Each battery cell has a small port in its lid for a probe, and this closure keeps acid mist in when the port is not in use. The port is a plain round hole 8 mm wide and 9 mm long, with a square edge at its lower end. Around it the lid is flat to a radius of 15 mm. People pull the closure out and push it back with their fingers, without tools, many times. It must stay tight at 0.2 bar, which pushes on it with about 1 N, and indoors from -20 to 55 °C. 48,000 are made each year.

A closure that seals, snaps in and comes out by hand can be one piece if it is soft, so I mould it in TPE.

The stem is 7.9 mm and slides into the 8 mm port. Halfway down, a bead of 8.5 mm does the sealing; a single bead keeps the push light. Just below the port's lower edge a barb of 8.6 mm springs out and holds against the 1 N. The end tapers to lead it in.

On top, a 15 mm flange sets the depth, and a knob 8 mm across rises 12 mm above it for the fingers.

A core from below leaves the stem hollow. The wall stays fairly even for moulding, and the barb can fold inwards on its way through. Sealing and pull in the cold are still to be tested.

The model, in OpenSCAD:

```openscad
// Service plug.

$fn = 96;

PORT_L = 9;
BUNG_D = 15;
BUNG_T = 3;
KNOB_D = 8;
KNOB_H = 12;
// the bead seals in the port, the barb catches under it
BUNG_STEM = 7.9;
BUNG_BEAD = 8.5;
BUNG_BARB = 8.6;
BUNG_TIP = 3;

stem = BUNG_STEM / 2;
knob = KNOB_D / 2;
top = BUNG_T + KNOB_H;
tip = -PORT_L - BUNG_TIP;
bead = -PORT_L / 2;

module plug() {
    rotate_extrude()
        polygon([
            [0, top - 3],
            [knob - 2.5, top - 3],
            [knob - 2, tip],
            [stem - 1, tip],
            [BUNG_BARB / 2, -PORT_L - 0.5],
            [stem, -PORT_L - 0.2],
            [stem, bead - 1],
            [BUNG_BEAD / 2, bead],
            [stem, bead + 1],
            [stem, 0],
            [BUNG_D / 2, 0],
            [BUNG_D / 2 - 0.1, BUNG_T],
            [knob, BUNG_T],
            [knob - 0.5, top - 1.5],
            [knob - 1.8, top],
            [0, top]
        ]);
}

plug();
```
